Design the gear case at the right end of a robot vacuum cleaner's brush head; 50,000 a year. It closes the head's open end, carries the motor and holds greased gears behind a flat cover.

Coordinates are (y rearward from robot centre, z from floor). Depth counts outward from the head's end face.

- Roller gears: bronze bushes, 12 mm outside, 3 long, at (8, 14) and (43, 21), depth 1 to 4. Felt rings, 15 x 1 mm, lie on the rollers' side.
- Steel gear pins, 2 mm: (34.2, 39.9) and (17.3, 30.8).
- Motor, on the head's side: (26.2, 57.1), 10 mm nose, two M2.5 screws 16 mm apart on a line rising 25 degrees rearward.
- Screw blocks on the head: (-3.7, 33) and (57.5, 47), for 2.9 mm screws.
- Head's end: y -9 to 74.8, open at the bottom, z 10; below z 30 its rear edge leans in by 3 degrees. The top of its roof is at z 31.6 in front, rises on a 24.6 mm arc round (43, 21) to z 45.6 and runs level to the rear.
- Cover: 2 mm thick, inner face at depth 17, held by three 2.2 x 9.5 mm screws.
- A removable guard rests its rail on this part at z 8, near y 1.4 and 57.

Tip radii of the gears, in the order above: 8, 14.4, 16.4 and 12.8 mm. Tooth forces reach 26 N. Expect hair.

Gear centres must stay put under 26 N of tooth force and a warm motor. Glass-filled PA6 is stiff enough with side walls that taper from 1.8 mm at the floor to 1.4 mm at the rim, and injection moulding puts every seat in one piece.

The case is an open box, 17 mm deep, with a 2 mm floor. The floor spreads into a flange that closes the end of the head. Two 3.2 mm holes in it take the screws into the head.

Each bronze bush is pressed into an 11.94 mm seat inside a boss 18 mm across. A 15.1 mm recess on the rollers' side takes the felt, which keeps hair out and grease in.

The gear pins press into 1.98 mm holes. The motor's nose centres in a 10.1 mm hole, which sets its distance from the first gear.

Three bosses take the cover's screws. Two small lugs reach 3 mm inboard to carry the guard's rail. Their tops are at z 8 on the end face and slope down by 8 degrees, to z 7.6 at the tip, so the rail bears near their roots. The underside lies at z 4, because the gears reach down to about z 6.

The model, in FreeCAD:

```python
"""Brush gear case. x runs rearward from the robot's centre and y up from the floor;
z is 0 on the head's end face and runs inboard, so depth is -z."""

import FreeCAD as App
import Part
from FreeCAD import Vector
import math

DRAFT = 0.75
GAP = 0.2  # seams and running fits
CLEAR = 3.2
SMALL_PILOT = 1.75
PINION = 12
STAGES = [(0.5, 44), (0.6, 48), (0.8, 48)]  # module and teeth of the robot's wheel gears; only the first module, 0.5, is used here, for the motor's pinion and its mate
MOTOR_385 = (27.7, 37.8, 10, 2.3, 2.5, 16)
HEAD = (-83, 97, -9, 74.8)  # right, left, front, rear
HEAD_SPLIT = 30
ROOF_R = 22
FLAP_AT = (8, 14)
BRISTLE_AT = (43, 21)
BRUSH_MODULE, FLAP_TEETH, IDLER_TEETH, CLUSTER_TEETH, BRISTLE_TEETH, FAST_TEETH, TRAIN_ANGLE = 0.8, 18, 30, 18, 34, 64, 115
CASE_W = 19
CASE_PLAN = [(-5, 10), (1, 4), (60, 4), (72, 12), (72, 24), (53.5, 44), (42, 64), (34, 68), (18, 64), (4, 55), (0.4, 44), (0.4, 28), (-5, 20)]
CASE_SCREWS, CASE_EARS = [(23.8, 10.5), (65, 18), (9.5, 51)], [(-3.7, 33), (57.5, 47)]
CASE_BUSH = (12, 9, 3)
ROLLER_FELT = (15, 8.6, 1)
GUARD_Z = 8
GUARD_LUGS = [1.4, 57]


def rect(x0, x1, y0, y1):
    return [(x0, y0), (x1, y0), (x1, y1), (x0, y1)]


def toward(start, length, angle):
    return (start[0] + length * math.cos(math.radians(angle)), start[1] + length * math.sin(math.radians(angle)))


def bearing(start, end):
    return math.degrees(math.atan2(end[1] - start[1], end[0] - start[0]))


def inset(corners, amount):
    """Moves the sides of a counterclockwise outline inward, keeping its corners sharp."""
    moved = []
    for i, (x, y) in enumerate(corners):
        before, after = corners[i - 1], corners[(i + 1) % len(corners)]
        n1 = Vector(before[1] - y, x - before[0], 0).normalize()
        n2 = Vector(y - after[1], after[0] - x, 0).normalize()
        shift = (n1 + n2) * (amount / (1 + n1.dot(n2)))
        moved.append((x + shift.x, y + shift.y))
    return moved


def prism(corners, z0, z1, angle=0):
    """An outline carried from z0 to z1, narrowing on the way by the draft angle."""
    narrowing = abs(z1 - z0) * math.tan(math.radians(angle))
    start = [Vector(x, y, z0) for x, y in corners]
    end = [Vector(x, y, z1) for x, y in inset(corners, narrowing)]
    loops = [start, end]
    for i in range(len(corners)):
        loops.append([start[i - 1], start[i], end[i], end[i - 1]])
    faces = [Part.Face(Part.makePolygon(loop + [loop[0]])) for loop in loops]
    return Part.Solid(Part.Shell(faces))


def discs(r, places, z0, z1, angle=0):
    """Round prisms of radius r at z0, narrowing toward z1 by the draft angle."""
    height, way = abs(z1 - z0), Vector(0, 0, z1 - z0)
    if angle:
        r1 = r - height * math.tan(math.radians(angle))
        return [Part.makeCone(r, r1, height, Vector(x, y, z0), way) for x, y in places]
    return [Part.makeCylinder(r, height, Vector(x, y, z0), way) for x, y in places]


def bosses(places, d, top, foot):
    """Round bosses, d across at their free end."""
    return discs(d / 2, places, top, foot, -DRAFT)


def holes(places, d, z0, z1, angle=0):
    return discs(d / 2, places, z0, z1, angle)


def lead_in(place, d, z, way, size=0.3):
    """Chamfers the mouth of a bore that runs from z up (way 1) or down (-1)."""
    return Part.makeCone(d / 2 + size, d / 2 - 0.1, size + 0.1, Vector(place[0], place[1], z), Vector(0, 0, way))


PIN_D = 2


def mesh_distance(a, b, module=BRUSH_MODULE):
    return module * (a + b) / 2


def idler_place():
    a, b, c = mesh_distance(FLAP_TEETH, IDLER_TEETH), mesh_distance(IDLER_TEETH, CLUSTER_TEETH), math.dist(FLAP_AT, CLUSTER_AT)
    return toward(FLAP_AT, a, bearing(FLAP_AT, CLUSTER_AT) + math.degrees(math.acos((a * a + c * c - b * b) / (2 * a * c))))


CLUSTER_AT = toward(BRISTLE_AT, mesh_distance(BRISTLE_TEETH, CLUSTER_TEETH), TRAIN_ANGLE)
BRUSH_MOTOR_AT = toward(CLUSTER_AT, mesh_distance(FAST_TEETH, PINION, STAGES[0][0]), TRAIN_ANGLE)
IDLER_AT = idler_place()
BRUSH_MOTOR_SCREWS = [toward(BRUSH_MOTOR_AT, MOTOR_385[5] / 2, TRAIN_ANGLE + turn) for turn in (90, -90)]
CASE_SPLIT = 2 - CASE_W
ROOF_Z = BRISTLE_AT[1] + ROOF_R


def felt_seats():
    return discs(ROLLER_FELT[0] / 2 + 0.05, [FLAP_AT, BRISTLE_AT], -ROLLER_FELT[2], 0)


rear, inner = HEAD[3] - GAP, -ROLLER_FELT[2] - CASE_BUSH[2]
case = prism(CASE_PLAN, 0, CASE_SPLIT, DRAFT)
# the flange closes the housing's end
flange = prism([(HEAD[2], 12), (71, 14.5), (rear - 0.8, 14.5), (rear, HEAD_SPLIT), (rear, ROOF_Z + 2), (61, 51.5), (45, 51.5), (3, 42), (-7.5, 37), (HEAD[2], 31)], -2, 0)
case = case.fuse(flange).removeSplitter()
case = case.cut(prism(inset(CASE_PLAN, 1.6), CASE_SPLIT, -2, DRAFT))
lugs = [prism(rect(y - 1.8, y + 1.8, GUARD_Z - 2.4, GUARD_Z), 0, 3, 8) for y in GUARD_LUGS]
case = case.fuse(lugs).removeSplitter()
case = case.fuse(bosses(CASE_SCREWS, 4.6, CASE_SPLIT, -1)).removeSplitter()
case = case.fuse(discs(CASE_BUSH[0] / 2 + 3, [FLAP_AT, BRISTLE_AT], inner, -1)).removeSplitter()
case = case.cut(holes(CASE_SCREWS, SMALL_PILOT, CASE_SPLIT, CASE_SPLIT + 8.5))
case = case.cut(holes(CASE_SCREWS, 2.2, 0, CASE_SPLIT + 9.8, DRAFT))
case = case.cut(holes(CASE_EARS, CLEAR, -2, 0))
# press seats of two 9 x 12 x 3 sintered bushes, with a felt before each
case = case.cut(holes([FLAP_AT, BRISTLE_AT], CASE_BUSH[0] - 0.06, inner, 0))
case = case.cut(felt_seats())
for at in (FLAP_AT, BRISTLE_AT):
    case = case.cut(lead_in(at, CASE_BUSH[0], inner, 1))
case = case.cut(holes([CLUSTER_AT, IDLER_AT], PIN_D - 0.02, -2, 0))
case = case.cut(holes([BRUSH_MOTOR_AT], 10.1, -2, 0))
case = case.cut(holes(BRUSH_MOTOR_SCREWS, 2.7, -2, 0))

result = case.removeSplitter()
Part.show(result)
```
